Four of these parts join a telescopic fork to a crane's carriage, so 400 are needed a year. Sizes start from the part's middle on the carriage face, with y toward the arm's end. The carriage has tapped M16 holes at x = ±67, y = −8 and 30, and a hole for a 12 mm dowel at x = 67, y = −33. The arm stands above on two 10 mm wall plates, 52 mm over both, whose lower edges lie 18 mm above the carriage; between them is a steel block, 32 mm wide and 80 mm long, with tapped M12 holes at x = 0, y = ±22. A moving chain passes 48 mm above the carriage. At full reach a foot takes 22 kN down or 13 kN up.

Uplift is the harder case: the block pulls up in the middle while the M16 bolts hold the sides. Half of 13 kN at 67 mm is 436 Nm. The plate is 20 mm thick, 18 mm under the slot, and two countersinks leave 36 mm of its 90 mm width. That gives about 225 MPa at worst, within S355.

The outline, 182 × 90 mm, is laser cut. A slot 52.4 mm wide and 2 mm deep is then milled across the top, so the walls drop in and are located sideways with 0.4 mm of play.

Two M12 screws come up from below into the block. Their heads are countersunk, because this face lies on the carriage.

The bolt holes are 17.5 mm, which leaves room to align the arm. The dowel hole is reamed for a press fit and fixes the position. Bolt heads on washers end about 33 mm above the carriage, under the chain.

The part in CadQuery (millimetres):

```python
"""Foot."""

import cadquery as cq

PRESS = 0.03
WALL_T = 10
WALL_GAP = 32
WALL_X = WALL_GAP / 2 + WALL_T
FOOT_W = 182
FOOT_L = 90
FOOT_T = 20
FOOT_R = 6
FOOT_SLOT = 2
FOOT_BOLT_X, FOOT_BOLTS_Y, FOOT_DOWEL_Y = 67, (-8, 30), -33
FOOT_SLOT_W = 2 * WALL_X + 0.4
BLOCK_SCREW_Y = 22
SIDES = (-1, 1)
CLEARANCE = {2.5: 2.9, 4: 4.5, 6: 6.6, 8: 9, 10: 11, 12: 13.5, 16: 17.5}
DOWEL_D = 12


def both(values):
    return [side * v for side in SIDES for v in values]


# the holes are drilled from below, where y points the other way
UNDERSIDE = cq.Workplane(cq.Plane(origin=(0, 0, 0), xDir=(1, 0, 0), normal=(0, 0, -1)))
FOOT_BOLT_SPOTS = [(x, -y) for x in both([FOOT_BOLT_X]) for y in FOOT_BOLTS_Y]
BLOCK_SCREW_SPOTS = [(0, -y) for y in both([BLOCK_SCREW_Y])]

foot = (
    cq.Workplane("XY")
    .box(FOOT_W, FOOT_L, FOOT_T, centered=(True, True, False))
    .edges("|Z")
    .fillet(FOOT_R)
)

# the slot locates the walls
foot = foot.cut(
    cq.Workplane("XY", origin=(0, 0, FOOT_T - FOOT_SLOT))
    .box(FOOT_SLOT_W, FOOT_L, FOOT_SLOT, centered=(True, True, False))
)

foot = foot.copyWorkplane(UNDERSIDE).pushPoints(FOOT_BOLT_SPOTS).hole(CLEARANCE[16])

# For a countersunk screw, ISO 10642.
foot = (
    foot.copyWorkplane(UNDERSIDE)
    .pushPoints(BLOCK_SCREW_SPOTS)
    .cskHole(CLEARANCE[12], round(2.24 * 12, 2), 90)
)

foot = (
    foot.copyWorkplane(UNDERSIDE)
    .pushPoints([(FOOT_BOLT_X, -FOOT_DOWEL_Y)])
    .cskHole(DOWEL_D - PRESS, DOWEL_D + 1, 90)
)

result = foot
```
